On top of a mobile robot's mast a dome camera, 64 mm across and 28 mm deep, hangs under a cap and watches the room below through this sleeve. The sleeve stands on an 86 mm disc with a raised seat 77.6 mm across and 5 mm high. It carries the cap 146 mm above the disc; the cap's flat underside is 120 mm across. A 30 mm post in the middle holds the camera. The cap weighs a few hundred grams at most. Disinfectant mist drifts past, and the wall is wiped by hand. Twelve a year are needed.

The camera must see through the wall all round, so the sleeve is one clear piece without ribs, screws or a seam. At 12 a year it is printed in clear resin and polished inside and out.

It is a cone, 84 mm across at the foot and 108 at the top, 146 mm high. The wall leans out by about 4.7°, so the camera's downward view meets it a little more squarely than it would meet a straight tube. The wide top also leaves about 18 mm round the dome and still lies within the cap's flat underside.

The wall is 3 mm, plenty for the cap's weight. The 78 mm bore drops over the 77.6 mm seat, which centres it for bonding; the cap is bonded to the plain upper rim.

The model, in FreeCAD:

```python
"""Head sleeve."""

import FreeCAD as App
import Part
from FreeCAD import Vector

WALL = 3
SLEEVE = (84, 108, 146)

low, high, length = SLEEVE
outer = Part.makeCone(low / 2, high / 2, length)
inner = Part.makeCone(low / 2 - WALL, high / 2 - WALL, length)
sleeve = outer.cut(inner)

result = sleeve
Part.show(result)
```
